We need one pad that cushions the end stops of a robot arm's base, shoulder and elbow. A lug swings against it. Each arm has five, so 1,500 a year.

The pad is glued to its seat. Seats, all flat, measured from their own joint's axis:
- Base, two: flanks of an upright blade, 23 × 15 mm free, struck at 145 mm.
- Shoulder, two: strut ends from 109 to 123 mm out, 44 mm long. The lug covers about 17 × 8 mm, centred at 114 mm.
- Elbow, one: a block from 84 to 104 mm out, 13.5 mm wide.

Bare, the shoulder's lug would reach its seat 5° past the end of travel. It should touch the pad at 2.5 to 3.5° past.

The drives can push with 1000, 1150 and 560 N m. A pad may be spoilt by a crash if it is quick to replace. Expect oil and coolant mist.

The shoulder is the worst case: 1150 / 0.114 = 10.1 kN on 17 × 8 mm, or about 74 MPa. No rubber pad survives that, so it is a cheap wearing part: hard nitrile, which stands oil, cut from sheet.

The outline must suit all three kinds of seat. The elbow's block allows 20 × 13.5 mm and the shoulder's strut is 14 mm wide, so 20 × 13 mm fits everywhere, turned as each seat needs.

Thickness sets the stop angle. At 114 mm, 4 mm is 2.0°, so the shoulder's lug touches at 5 - 2 = 3° past its travel, the middle of the band.

Corners are rounded to 1.5 mm. Both faces are plain, so the pad can't be fitted wrong way up.

CAD program (build123d, mm):

```python
"""Stop pad. The origin is the middle of the face that is glued to the seat, not the joint's axis; z points toward the lug."""

import math
from build123d import *

STOP_PAD = (20, 13, 4)


def tangents(circles):
    """For circles (x, y, radius) in anticlockwise order: the angle at which the outline leaves each for the next."""
    return [math.atan2(b[1] - a[1], b[0] - a[0]) - math.acos((a[2] - b[2]) / math.dist(a[:2], b[:2])) for a, b in zip(circles, circles[1:] + circles[:1])]


def hull(circles, inset=0.0):
    """The face inside a band laid round circles (x, y, radius), anticlockwise."""
    circles = [(x, y, r - inset) for x, y, r in circles]
    leave, edges = tangents(circles), []
    on = lambda c, t: (c[0] + c[2] * math.cos(t), c[1] + c[2] * math.sin(t), 0)
    for k, c in enumerate(circles):
        edges.append(Edge.make_three_point_arc(on(c, leave[k - 1]), on(c, leave[k - 1] + (leave[k] - leave[k - 1]) % math.tau / 2), on(c, leave[k])))
        edges.append(Edge.make_line(on(c, leave[k]), on(circles[(k + 1) % len(circles)], leave[k])))
    return Face(Wire(edges))


def oblong(x0, x1, y0, y1, r):
    return [(x1 - r, y1 - r, r), (x0 + r, y1 - r, r), (x0 + r, y0 + r, r), (x1 - r, y0 + r, r)]


def machine(features):
    """Cuts holes and seats from the piece that is being built."""
    add([solid for feature in features for solid in feature.solids()], mode=Mode.SUBTRACT)


PAD_LONG, PAD_WIDE, PAD_THICK = STOP_PAD


def stop_pad_face():
    return hull(oblong(-PAD_LONG / 2, PAD_LONG / 2, -PAD_WIDE / 2, PAD_WIDE / 2, 1.5))


face = stop_pad_face()
thickness = PAD_THICK
holes = ()

with BuildPart() as piece:
    extrude(face, thickness, dir=(0, 0, 1))
    if holes:
        machine(holes)

result = piece.part
```
